Fixed axle for a cleaning robot's wheel with its motor inside: the wheel turns, the axle doesn't. 6,000 a year.

Distances run outward from the chassis seat's face.
- Seat: 20 mm bore, 20 long, with a 6 mm keyway. There are 45 mm of room inward of the face.
- Shaft seal for 28 mm: 32 to 39.
- Bearings 6204 (20 × 47 × 14): 40 to 54 and 80 to 94. Their inner rings stand still.
- Motor stator, 20 mm bore, 6 mm keyway: 54 to 78.7. Everything slides on from outside.
- The stator's lead is 7 mm thick. It must reach the chassis side past the inner bearing and the seal.
- The wheel's end cap leaves room up to 99.

The wheel carries 750 N at 69. The motor reacts with 12 N·m, 30 at peak. The chassis side is damp.

The lead can't pass a bearing and a seal on the outside, so the axle is hollow: a 9 mm bore from the inner end to 60 mm, met by an 8 mm slot under the stator. At the seat's face that leaves a section modulus of 753 mm³, and 750 N × 69 mm gives 69 MPa. C45 carries that with a wide margin for kerbs.

It is turned from bar in two set-ups, with diameters falling outward so that seal, bearings and stator slide on in turn. A 30 mm collar bears on the seat, and an M16 × 1.5 thread pulls it tight. The bearing seats are 19.99 mm, a light fit for standing inner rings. A circlip groove between stator and outer bearing keeps the stator in place.

Two 6 mm keyways are milled, 14 and 22 mm long. At 30 N·m the stator's key sees 3,000 N on 16 × 2.5 mm, 75 MPa. The seat's shorter key sees the same force on 8 × 2.5 mm, 150 MPa, which even mild steel bears. Zinc plating protects the chassis side against damp. Outward of the collar the axle is masked and stays bare: 8 µm of zinc would bring the bearing seats to 20.006 mm, too tight to slide on, and the seal's lip would wear it off. The seal's track is greased instead. Round the 7 mm lead the bore leaves a gap by which damp would pass the seal, so the lead is potted in it.

The model, in build123d:

```python
"""Axle."""

from build123d import *

AXLE_D, AXLE_BORE, AXLE_THREAD, AXLE_COLLAR, AXLE_ENDS = 20, 9, 16, 30, (-38, 98)
BOSS_L = 20
BEARINGS_AT = (40, 80)
AXLE_SEAT = AXLE_D - 0.01
SEAL_BORE = 28
SEAL_AT = 32
AXLE_KEY, AXLE_KEY_AT, STATOR_KEY, STATOR_KEY_AT, KEY_SINK = (6, 14), -10, (6, 22), 66, 3.5  # DIN 6885
LEAD_SLOT, LEAD_SLOT_AT, LEAD_SLOT_DEPTH = (18, 8), 63.5, 13
CLIP_GROOVE, THREAD_RELIEF, AXLE_BORE_END = (19, 1.3), (13.7, 3), 60  # DIN 471, DIN 76
CLIP_AT = BEARINGS_AT[1] - CLIP_GROOVE[1]


def turned(points, arc=360):
    """A profile of (radius, z) revolved about z; a third figure rounds that corner."""
    face = Face(Wire.make_polygon([(p[0], 0, p[1]) for p in points]))
    for r, z, corner in (p for p in points if len(p) > 2):
        face = face.fillet_2d(corner, face.vertices().sort_by_distance((r, 0, z))[:1])
    return Solid.revolve(face, arc, Axis.Z)


def axle_profile():
    """(radius, z) from the threaded end to the outer end, without the grooves."""
    (start, end), (first, second), r, thread, seal = AXLE_ENDS, BEARINGS_AT, AXLE_D / 2, AXLE_THREAD / 2, SEAL_BORE / 2
    slide, seat, shoulder = r - 0.015, AXLE_SEAT / 2, 0.5 - BOSS_L
    return [(thread - 1, start), (thread, start + 1), (thread, shoulder), (slide - 0.5, shoulder), (slide, shoulder + 0.5), (slide, 0), (AXLE_COLLAR / 2, 0),
            (AXLE_COLLAR / 2, SEAL_AT - 3), (seal, SEAL_AT - 3), (seal, first - 1), (seal - 0.5, first), (seat, first), (seat, end - 1), (seat - 0.5, end)]


(start, end), clip, shoulder = AXLE_ENDS, CLIP_AT, 0.5 - BOSS_L
with BuildPart() as axle:
    add(turned([(0, start), *axle_profile(), (0, end)]))
    for d, z0, z1 in ((CLIP_GROOVE[0], clip, clip + CLIP_GROOVE[1]), (THREAD_RELIEF[0], shoulder - THREAD_RELIEF[1], shoulder)):
        add(turned([(d / 2, z0), (12, z0), (12, z1), (d / 2, z1)]), mode=Mode.SUBTRACT)
    add(turned([(0, start), (AXLE_BORE / 2, start), (AXLE_BORE / 2, AXLE_BORE_END), (0, AXLE_BORE_END + 1.6)]), mode=Mode.SUBTRACT)
    with BuildSketch(Plane.YZ.offset(AXLE_D / 2 - KEY_SINK)):
        for key, z in ((AXLE_KEY, AXLE_KEY_AT), (STATOR_KEY, STATOR_KEY_AT)):
            with Locations((0, z)):
                SlotOverall(*key[::-1], rotation=90)
    extrude(amount=5, mode=Mode.SUBTRACT)
    with BuildSketch(Plane.YZ.offset(LEAD_SLOT_DEPTH - AXLE_D / 2)):  # way of the stator's lead
        with Locations((0, LEAD_SLOT_AT)):
            SlotOverall(*LEAD_SLOT, rotation=90)
    extrude(amount=-AXLE_D, mode=Mode.SUBTRACT)

result = axle.part
```
